- Job: joins a garden hose to a sprinkler's inlet and swivels, so the hose need not turn.
- Datum: the flat end face of the inlet pipe, z outward toward the hose.
- It turns on a fixed ferrule: neck 21.7 mm in diameter from z 0 to 2.5, then a flange 24.2 mm in diameter to z 4.5. The ferrule is put in through the nut from the hose side.
- A rubber washer, 25.8 x 16 x 3 mm, lies on the flange and must stay in when the hose is off.
- The hose end is male 3/4-11.5 NH.
- A hand grip surrounds the nut; keep within 33 mm diameter.
- Loads: 4.1 bar over the washer (214 N) plus a 200 N hose pull.
- Wet, gritty, outdoors. 100,000 a year.

The nut has to pass over the ferrule's flange from one side and be held by it from the other. So the thread's 24.6 mm bore clears the 24.2 mm flange, while a lip of 22 mm bore catches behind it. The lip is 2 mm thick in a 2.5 mm gap, which leaves 0.5 mm of play to swivel.

The lip bears on 80 mm², so 414 N presses with about 5 MPa. Brass takes that easily, runs on the ferrule without rusting, and turns quickly from bar with every bore cut in one chucking.

Between lip and thread a 27.5 mm recess holds the washer captive. The outside is a 31 mm cylinder, 1.75 mm thick over the recess, and is knurled on the lathe (not drawn) to key the grip.

At 15.5 mm long the nut is compact, but its mouth is only 11.4 mm from the ferrule's face. A standard hose end therefore seals on about two turns.

The part in FreeCAD (millimetres):

```python
"""Inlet nut: z toward the hose from the lip's outer face, which floats 0 to 0.5 mm off the inlet pipe's end face."""

from math import radians, tan

import FreeCAD as App
import Part
from FreeCAD import Vector

HOSE_PITCH = 2.209
FEMALE_D = 27.3
FEMALE_BORE = 24.6
THREAD_FLAT = 0.3
HOSE_TURNS = 7
NUT_D, NUT_L, NUT_THREAD, NUT_MOUTH = 31, 15.5, 8, 2
NUT_LIP, NUT_LIP_D, RECESS_D = 2, 22, 27.5
NUT_BORE = [(FEMALE_BORE / 2 + NUT_MOUTH, NUT_L), (FEMALE_BORE / 2, NUT_L - NUT_MOUTH), (FEMALE_BORE / 2, NUT_L - NUT_THREAD),
            (RECESS_D / 2, NUT_L - NUT_THREAD), (RECESS_D / 2, NUT_LIP)]


def outline(points):
    """A closed wire through (x, z) points in the XZ plane."""
    return Part.makePolygon([Vector(x, 0, z) for x, z in [*points, points[0]]])


def turned(profile):
    """A round body about z, closed square to the axis at both ends."""
    ends = [(0, profile[-1][1]), (0, profile[0][1])]
    return Part.Face(outline([*profile, *ends])).revolve(Vector(0, 0, 0), Vector(0, 0, 1), 360)


def hose_groove(root_d, crest_d, turns):
    """The hose thread's 60 degree groove, unbroken over its turns."""
    root, crest = root_d / 2, root_d / 2 + 0.55 * (crest_d - root_d)
    mouth = THREAD_FLAT / 2 + abs(crest - root) * tan(radians(30))
    helix = Part.Wire(Part.makeLongHelix(HOSE_PITCH, turns * HOSE_PITCH, root, 0))
    profile = outline([(root, THREAD_FLAT / 2), (crest, mouth), (crest, -mouth), (root, -THREAD_FLAT / 2)])
    return helix.makePipeShell([profile], True, True)


groove = hose_groove(FEMALE_D, FEMALE_BORE, HOSE_TURNS - 1)
thread = groove.translated(Vector(0, 0, NUT_L - (HOSE_TURNS - 2) * HOSE_PITCH))  # 3/4-11.5 NH for the hose

nut = (
    Part.makeCylinder(NUT_D / 2, NUT_L)
    .cut(Part.makeCylinder(NUT_LIP_D / 2, NUT_L))
    .cut(turned(NUT_BORE))
    .cut(thread)
)

result = nut
Part.show(result)
```
